The oil pump of a grinding machine stands in a sheet-steel cabinet that needs a lid to keep falling coolant and grit off the motor, and this lid also carries the pressure gauge that the operator reads from the machine's front. The cabinet's shell measures 300 mm across and 330 mm from front to rear outside; from its top edge and the middle of its front wall, the gauge's axis lies 70 mm to the right and 22 mm down, where the wall has a 24 mm hole, and the gauge has a 40 mm case and a G1/4 stem that screws into a 19 mm hexagon coupling behind the lid. At the rear a removable cover reaches up to 46 mm below the top edge and must still come off, the only load is the gauge with the end of its hose, a few newtons, and 200 lids are needed a year.

Coolant must run off outside the shell, so the lid is a pan turned upside down, with a rim on all four sides. It is laser-cut and folded from 1.9 mm DC01, which needs no tooling at 200 a year, then welded to the cabinet and painted.

The gauge sets the depth of the rim. Its 40 mm case reaches 22 + 20 = 42 mm below the shell's top edge, and with the sheet's own thickness that makes a rim of 44 mm, so the case lies against flat metal over its whole height. The rear cover begins 46 mm down, which leaves 4 mm to lift it out.

Outside, the lid measures 307.6 x 337.6 mm, 3.8 mm more than the shell on each side. Half of that is the rim's thickness and half the inside radius of the bend; with less, the shell's edge would ride on the bend and the lid wouldn't lie flat.

The hole in the front rim is to pass the stem but not the coupling, so that gauge and coupling clamp the sheet between them. At 13.16 mm, just the outside diameter of the G1/4 thread, the stem won't go through once there is paint on the hole's edge. So the hole is 14 mm, 0.84 mm wider than the thread, which still leaves the 19 mm hexagon 2.5 mm of sheet to bear on at each flat.

CAD program (build123d, mm):

```python
"""Pump cabinet lid. z = 0 is its top face, 1.9 above the shell's top edge; y = 0 is the outside of the shell's front wall."""

from math import dist
from build123d import *

THIN = 1.9
BED_DEPTH = 560
GAUGE_HOLE = 14  # passes the gauge's G1/4 stem, 13.16 across, with paint on the edge
CABINET_FOOT, SWITCH_CABINET, PUMP_CABINET = 300, (-890, 700, 280, 662), (890, 300, 330, 678)
FRONT = (0, -1, 0)
CUT = Mode.SUBTRACT


def aim(at, way, spin=0):
    """A place whose z axis points along way, turned about it by spin."""
    way = Vector(way).normalized()
    across = Vector(0, 1, 0) if abs(way.X) > 0.9 else Vector(1, 0, 0)
    return Location(Plane(at, across - way * across.dot(way), way)) * Rot(0, 0, spin)


def about(middle, width):
    return middle - width / 2, middle + width / 2


SWITCH_BOX, PUMP_BOX = (Pos(size[0], BED_DEPTH, CABINET_FOOT) for size in (SWITCH_CABINET, PUMP_CABINET))
GAUGE = PUMP_BOX * aim((70, -2 * THIN, PUMP_CABINET[3] - 24), FRONT)


def outline(points):
    """A face from corners (u, v), or (u, v, radius) where they are rounded."""
    if sum(a[0] * b[1] - a[1] * b[0] for a, b in zip(points, [*points[1:], points[0]])) < 0:
        points = points[::-1]
    with BuildSketch() as sketch:
        Polygon(*[p[:2] for p in points], align=None)
        for u, v, *radius in points:
            if radius and radius[0]:
                fillet(sketch.vertices().sort_by_distance((u, v, 0))[0], radius[0])
    return sketch.sketch


def plane_at(axis, level):
    return {"X": Plane.YZ.offset(level), "Y": Plane.XZ.offset(-level), "Z": Plane.XY.offset(level)}[axis] if isinstance(axis, str) else Plane(axis).offset(level)


def raise_face(face, axis, span, mode=Mode.ADD):
    low, high = sorted(span)
    plane = plane_at(axis, high if axis == "Y" else low)
    extrude(plane * face, amount=high - low, dir=plane.z_dir, mode=mode)


def prism(axis, points, span, mode=Mode.ADD):
    raise_face(outline(points), axis, span, mode)


def pads(axis, centres, size, span, r=0, mode=Mode.ADD):
    """Rectangles of one size, with corner radius r."""
    with BuildSketch() as sketch:
        with Locations(*centres):
            RectangleRounded(*size, r) if r else Rectangle(*size)
    raise_face(sketch.sketch, axis, span, mode)


def bosses(axis, centres, d, span, mode=Mode.ADD):
    with BuildSketch() as sketch:
        with Locations(*[tuple(c[:2]) for c in centres]):
            Circle(d / 2)
    raise_face(sketch.sketch, axis, span, mode)


def bores(axis, centres, d, span):
    bosses(axis, centres, d, span, CUT)


AXIS = [(0, 0)]


def shifted(points, by, closed=False):
    """A line of corners moved to its left."""
    corners, result = [Vector(*p[:2]) for p in points], []
    for k, corner in enumerate(corners):
        ways = [(b - a).normalized() for a, b, there in ((corners[k - 1], corner, closed or k), (corner, corners[(k + 1) % len(corners)], closed or k + 1 < len(corners))) if there]
        first, last = (Vector(-w.Y, w.X) for w in (ways[0], ways[-1]))
        moved = corner + (first + last) * (by / (1 + first.dot(last)))
        result.append((moved.X, moved.Y))
    return result


def pan(corners, depths, t):
    """Sheet under z = 0 with flanges folded down. corners: its outside, anticlockwise; depths: one an edge, 0 for no flange."""
    base = shifted(corners, 2 * t, closed=True)
    prism("Z", base, (-t, 0))
    for a, b, depth in zip(base, [*base[1:], base[0]], depths):
        way, length = (Vector(*a) - Vector(*b)).normalized(), dist(a, b)
        edge = Location(Plane((*b, 0), (-way.Y, way.X, 0), way))
        if depth:
            with BuildSketch() as bend:
                with Locations((0, -2 * t)):
                    Circle(2 * t)
                    Circle(t, mode=CUT)
                    Rectangle(2 * t, 2 * t, align=Align.MIN, mode=Mode.INTERSECT)
            raise_face(bend.sketch, edge, (0, length))
            pads(edge, [(1.5 * t, -2.5 * t)], (t, t), (0, length))
            pads(edge, [(1.5 * t, -(depth + 3 * t) / 2)], (t, depth - 3 * t), (-0.7 * t, length + 0.7 * t))
        else:
            pads(edge, [(t, -t / 2)], (2 * t, t), (0, length))


def rectangle(u, v, *radius):
    return [(u[0], v[0], *radius), (u[1], v[0], *radius), (u[1], v[1], *radius), (u[0], v[1], *radius)]


def cabinet_lid(size, rim):
    with BuildPart() as lid:
        pan(rectangle(about(0, size[1] + 4 * THIN), (-2 * THIN, size[2] + 2 * THIN)), [rim] * 4, THIN)
    return lid.part


with BuildPart() as lid:
    add(cabinet_lid(PUMP_CABINET, 44))
    bores((PUMP_BOX * Pos(0, 0, PUMP_CABINET[3])).inverse() * GAUGE, AXIS, GAUGE_HOLE, (-THIN, 0))

result = lid.part
```
